Loose battery plugs under a robot must stay put during knocks, yet lift out by hand when the pack is charged. They lie on a flat steel lid in a bay 7 mm high; from the robot's middle and front edge, a mated XT30 pair (15.9 mm long, 10.2 wide, 5.2 high, with leads at both ends) lies across the robot, centred at x = 0, y = 46, and a balance plug (7.7 x 9.8 x 4.1 mm) reaches from x = -19.5 to -11.8 at y = 33.8, its leads leaving toward -x. The bay spans 31.5 mm to each side from y = 26.5, a boss fills its middle 12 mm up to y = 33, and the pack begins at y = 54.7. Yearly need: 300.

Foam grips a plug without a latch and gives way to a finger. The holder is cut from 3 mm self-adhesive sheet and stuck to the lid. The plugs stand 2.2 and 1.1 mm above it, enough to take hold of.

The XT30 pair lies in a window 9.6 mm wide, so each side presses in by 0.3 mm. The window is 30 mm long, which leaves 7 mm at each end for the leads to bend up and out.

The balance plug sits in a fork 9.2 mm wide, open toward -x where its leads leave.

The webs are at least 2.2 mm wide, and R0.5 corners keep them from tearing. The outline steps round the boss with 3.3 mm to spare and ends 1.7 mm short of the pack.

The model, in OpenSCAD:

```openscad
// Plug holder.

$fn = 96;

PLUG_W = 10.2;
PLUG_Y = 46;
BALANCE_W = 9.8;
BALANCE_L = 7.7;
BALANCE_AT = [-19.5, 33.8];
HOLDER_T = 3;
HOLDER_WEB = 2.2;
HOLDER_GRIP = 0.3;
HOLDER_R = 0.5;
HOLDER_WINDOW_L = 30;

// Rounds every corner, inner and outer, to radius r.
module rounded(r) {
    offset(r = r) offset(r = -2 * r) offset(delta = r) children();
}

// A window for the mated XT30 pair and a fork for the balance plug, each a little narrower than its plug.
module plug_holder_plan() {
    window_w = PLUG_W - 2 * HOLDER_GRIP;
    fork_w = BALANCE_W - 2 * HOLDER_GRIP;
    left = BALANCE_AT[0];
    right = HOLDER_WINDOW_L / 2 + HOLDER_WEB;
    rear = PLUG_Y + window_w / 2 + HOLDER_WEB;
    fork_l = BALANCE_L + HOLDER_GRIP;
    front = BALANCE_AT[1] - fork_w / 2 - HOLDER_WEB;
    window_front = PLUG_Y - window_w / 2 - HOLDER_WEB;

    rounded(HOLDER_R)
    difference() {
        union() {
            translate([left, window_front])
                square([right - left, rear - window_front]);
            translate([left, front])
                square([fork_l + HOLDER_WEB, rear - front]);
        }
        translate([0, PLUG_Y])
            square([HOLDER_WINDOW_L, window_w], center = true);
        translate(BALANCE_AT)
            square([2 * fork_l, fork_w], center = true);
    }
}

linear_extrude(HOLDER_T)
    plug_holder_plan();
```
